Three crimped contacts at the end of a servo lead need an insulating housing that plugs into a model aircraft's receiver. The receiver offers 0.64 mm square pins at 2.54 mm pitch in a recess 8.3 mm wide, 2.8 mm high and 8 mm deep, with a key slot on the signal side, 1.3 mm deep and from 0.2 to 1.1 mm above the pins' plane. Each contact is 10.5 mm long, 1.45 mm wide and 1.1 mm high, enters from the wire end, and has a spring lance on its underside that catches 5.6 mm behind its front. People pull the plug by hand, often with cold fingers; 100,000 housings a year.

Plugging in the wrong way round must be impossible, so a rib 1.1 mm wide and 0.7 mm thick runs along the signal edge, above the middle plane, with a chamfered nose to find its slot. The body is 8 x 2.6 mm and 13.5 mm long, so more than 5 mm stays outside the recess. There an ear 1.6 mm wide gives the fingers a hold.

The cells are 1.75 x 1.4 mm at the wire end and taper by half a degree, which draws the core and centres each contact near the front. Between the cells 0.8 mm of wall remains. Funnels in the nose narrow from 1.4 to 0.83 mm and guide the pins. Three windows in the underside catch the lances.

Nylon is tough enough for walls of 0.6 mm. It is moulded flat, with slides from both ends for cells and mouths.

The part in CadQuery (millimetres):

```python
"""Plug housing. X runs from the wire end to the nose; key and grip ear are on the signal side, -Y."""

import cadquery as cq

DRAFT = 0.5
LEAD_IN = 0.2
DIMPLE_DEPTH = 0.2
PITCH = 2.54
PLUG_L, PLUG_W, PLUG_T, PLUG_MARK_X, PLUG_MARK_D = 13.5, 8, 2.6, 3, 1.6
EAR_W, EAR_L, SHOULDER_W, SHOULDER_L = 1.6, 1.9, 0.3, 4.3
KEY_L, KEY_W, KEY_T, KEY_Z, KEY_NOSE = 8, 1.1, 0.7, 0.3, 1
CELL_W, CELL_H, MOUTH, NOSE = 1.75, 1.4, 1, 0.7
LATCH_X, LATCH_L, LATCH_W = 7, 2.2, 1.1


def plug_cells():
    return (
        cq.Workplane("YZ")
        .rarray(PITCH, 1, 3, 1)
        .rect(CELL_W, CELL_H)
        .extrude(PLUG_L - NOSE, taper=DRAFT)
    )


ear = (
    cq.Workplane("XY")
    .box(EAR_L, PLUG_W / 2 + EAR_W, PLUG_T, centered=(False, False, True))
    .translate((0, -PLUG_W / 2 - EAR_W, 0))
)
shoulder = cq.Workplane("XY").box(
    SHOULDER_L, PLUG_W / 2 + SHOULDER_W, PLUG_T, centered=(False, False, True)
)
key = (
    cq.Workplane("XY")
    .box(KEY_L, KEY_W, KEY_T, centered=False)
    .edges("|Z")
    .edges(">X and <Y")
    .chamfer(KEY_NOSE)
    .translate((PLUG_L - KEY_L, -PLUG_W / 2 - KEY_W, KEY_Z))
)
dimple = (
    cq.Workplane("XY", origin=(PLUG_MARK_X, 0, PLUG_T / 2))
    .circle(PLUG_MARK_D / 2)
    .extrude(-DIMPLE_DEPTH / 2)
)
mouths = (
    cq.Workplane("ZY", origin=(PLUG_L, 0, 0))
    .rarray(1, PITCH, 1, 3)
    .rect(MOUTH + 2 * LEAD_IN, MOUTH + 2 * LEAD_IN)
    .extrude(NOSE, taper=22)
)
latches = (
    cq.Workplane("XY", origin=(LATCH_X + LATCH_L / 2, 0, 0))
    .rarray(1, PITCH, 1, 3)
    .rect(LATCH_L, LATCH_W)
    .extrude(-PLUG_T)
)

result = (
    cq.Workplane("XY")
    .box(PLUG_L, PLUG_W, PLUG_T, centered=(False, True, True))
    .union(ear)
    .union(shoulder)
    .union(key)
    .cut(dimple)
    .cut(plug_cells())
    .cut(mouths)
    .cut(latches)
)
```
